This part joins two suspension arms to a robot's rear wheel hub and lets the drive shaft through, in mud and water. From a point on the axle midway between the arms' pivots, the tyre stands 53 mm outboard and 165 mm below, with 1.4 kN upward and 400 N sideways; the pivots run fore and aft, 40 mm above and below, in flanged bushes (14 mm outside, 15 mm long, 1 mm flange), between forks 61.5 mm wide, less a 1.5 mm sleeve flange and 0.2 mm of play at each end. The hub's housing, 68 mm across with M6 threads on a 38 mm square, seats 30 mm outboard, its 42 mm bearing ring 2 mm proud and a 32 mm lock nut behind; the shaft's 32 mm joint reaches to 20 mm outboard and takes a 32 x 42 x 5 lip seal, 300 a year.

The side load tips the wheel with 400 × 0.165 = 66 N m and the bump with 1400 × 0.053 = 74 N m. At worst they add up, and the pivots, 80 mm apart, take 140/0.08 = 1750 N each from this tipping. I mill the part from 7075-T6; the outline is cut from both ends to the middle, because the piece is 56 mm wide, the room that the bushes and sleeves leave in the forks.

A 16 mm plate carries the hub. Its outer face has a 42 mm recess, 2 mm deep, in which the bearing ring itself centres the hub. The inner face has a 5 mm pocket for the shaft's seal, and a 37 mm hole between them clears the lock nut.

The pivot lugs have a radius of 11 mm, so 4 mm of metal stays round each bush. They stand 58 mm apart, which leaves the shaft's joint free. Fillets of 4.5 mm join them to the plate and still clear the hub's screw heads. Powder coating leaves the seats bare.

CAD program (build123d, mm):

```python
"""Upright."""

import math
from build123d import *

def sin(angle):
    return math.sin(math.radians(angle))


def cos(angle):
    return math.cos(math.radians(angle))


TRACK = 630
CLEAR = {3: 3.4, 4: 4.5, 5: 5.5, 6: 6.6, 8: 9}  # clearance holes, ISO 273 medium
DISC_T = 4
DISC_FACE = 25
HUB_FACE = TRACK / 2 + DISC_FACE - DISC_T
HUB_FLANGE_T = 8
HUB_LAND_D = 25
HUB_LAND = 7
B6004 = (20, 42, 12, 27)
SPACER = 7
HUB_BEARING = HUB_FACE - HUB_FLANGE_T - HUB_LAND
HUB_BEARINGS = 2 * B6004[2] + SPACER
HUB_PILOT = 2
HOUSING_D = 68
HOUSING_GRID = 38
HUB_SEAL = (HUB_LAND_D, 37, 5)
UPRIGHT_FACE = HUB_BEARING - HUB_BEARINGS + HUB_PILOT
UPRIGHT_W = 56
UPRIGHT_T = 16
UPRIGHT_LUG_R = 11
KINGPIN_Y = 262
ARM_GAP = 80
BUSH = (12, 14, 15, 20, 1)
YOKE_D = 32
YOKE_SEAL = (YOKE_D, 42, 5)
X, Y, Z = Vector(1, 0, 0), Vector(0, 1, 0), Vector(0, 0, 1)
DOWN = (Align.CENTER, Align.CENTER, Align.MAX)
BOTH = (-1, 1)


def at(point, way=Z, across=None):
    """A place whose z points along way."""
    return Plane(origin=point, x_dir=across, z_dir=way).location


def grid(a, b, z=0):
    return [(i * a / 2, j * b / 2, z) for i in BOTH for j in BOTH]


def holes(d, depth, places):
    with Locations(*places):
        Cylinder(d / 2, depth, align=DOWN, mode=Mode.SUBTRACT)


UPRIGHT_OUT = UPRIGHT_FACE - KINGPIN_Y
UPRIGHT_IN = UPRIGHT_OUT - UPRIGHT_T
HUB_SCREWS = [at((x, UPRIGHT_IN, z), -Y) for x, z, _ in grid(HOUSING_GRID, HOUSING_GRID)]
UPRIGHT_PIVOTS = [at((UPRIGHT_W / 2, 0, s * ARM_GAP / 2), X) for s in BOTH]


def hub_seat(depth):
    face = at((0, UPRIGHT_OUT, 0), Y)
    holes(B6004[1], HUB_PILOT, [face])
    holes(HUB_SEAL[1], depth, [face])
    holes(CLEAR[6], UPRIGHT_T, HUB_SCREWS)


r, gap, half = UPRIGHT_LUG_R, ARM_GAP / 2, UPRIGHT_W / 2
with BuildPart() as upright:
    with BuildSketch(Plane.YZ):
        with BuildLine():
            Polyline((0, gap - r), (UPRIGHT_IN, gap - r), (UPRIGHT_IN, 0), (UPRIGHT_OUT, 0), (UPRIGHT_OUT, HOUSING_D / 2), (r * sin(40), gap + r * cos(40)))
            CenterArc((0, gap), r, 50, 220)
        make_face()
        mirror(about=Plane.XZ)
    extrude(amount=half, both=True)
    fillet([e for e in upright.edges().filter_by(Axis.X) if abs(e.center().Y - UPRIGHT_IN) < 0.01 and abs(e.center().Z) > 1], 4.5)
    hub_seat(UPRIGHT_T)
    holes(*YOKE_SEAL[1:], [at((0, UPRIGHT_IN, 0), -Y)])
    holes(BUSH[1], UPRIGHT_W, UPRIGHT_PIVOTS)

result = upright.part
```
